Each rear corner of a removable sample rack is held down by a small hook that the user turns by finger. Two per machine, 400 a year, one shape for both sides.

It turns on a 5 mm shoulder screw with a 9 mm head, whose underside is 3.2 mm above the hook's bed. A wave washer, 0.5 thick and 1.0 high when free, goes under the head to hold the hook where it's left. The rack's edge is 7 mm inboard of the pivot and its top 0.3 mm below the bed. A stop wall stands 5 mm outboard of the pivot. Shut, the hook points inboard over the rack; open, it points straight back, a quarter turn away, and must clear the rack. The wall should stop it both ways.

Adapters that stick can pull one corner up with 60 N. Bleach gets everywhere.

This is a flat part, so I laser-cut it from 304 sheet, tumble the edges for fingers and passivate it.

Sheet of 2.5 mm leaves 0.7 mm under the screw head, which presses the wave washer from 1.0 mm and gives the drag. The hook is 10 mm wide and reaches 22 mm from the pivot, 15 mm of it over the rack. Open, its half width of 5 mm clears the rack's edge by 2 mm.

The heel does the stopping. One corner is square and meets the wall when the hook is shut. The other has R6, so it swings past the wall until the long side lies against it. The shape is flat with a plain 5.2 mm hole, so it turns over for the other side.

With 60 N at the very tip, the heel presses its bed with 110 N. Beside the hole that gives 110 × 5 / 5 mm³ = 110 MPa, roughly half the yield of 304.

The model, in FreeCAD:

```python
"""Rack hook. Shut, the square corner of its heel meets the stop wall; open, its side does. Turned over for the left side."""

import FreeCAD as App
import Part
from FreeCAD import Vector

HOOK_L = 22
HOOK_W = 10
HOOK_T = 2.5
HOOK_PIN_D = 5


def upright_edges(shape, points):
    """The upright edges that stand at the given corners."""
    middles = [Vector(x, y, 0) for x, y in points]
    return [e for e in shape.Edges if any(e.CenterOfMass.distanceToPoint(m) < 0.01 for m in middles)]


w = HOOK_W / 2
hook = Part.makeBox(HOOK_L + w, HOOK_W, HOOK_T, Vector(-HOOK_L, -w, -HOOK_T / 2))
hook = hook.makeFillet(3, upright_edges(hook, [(-HOOK_L, -w), (-HOOK_L, w)]))
hook = hook.makeFillet(w + 1, upright_edges(hook, [(w, w)]))
hook = hook.cut(Part.makeCylinder((HOOK_PIN_D + 0.2) / 2, HOOK_T, Vector(0, 0, -HOOK_T / 2)))

result = hook
Part.show(result)
```
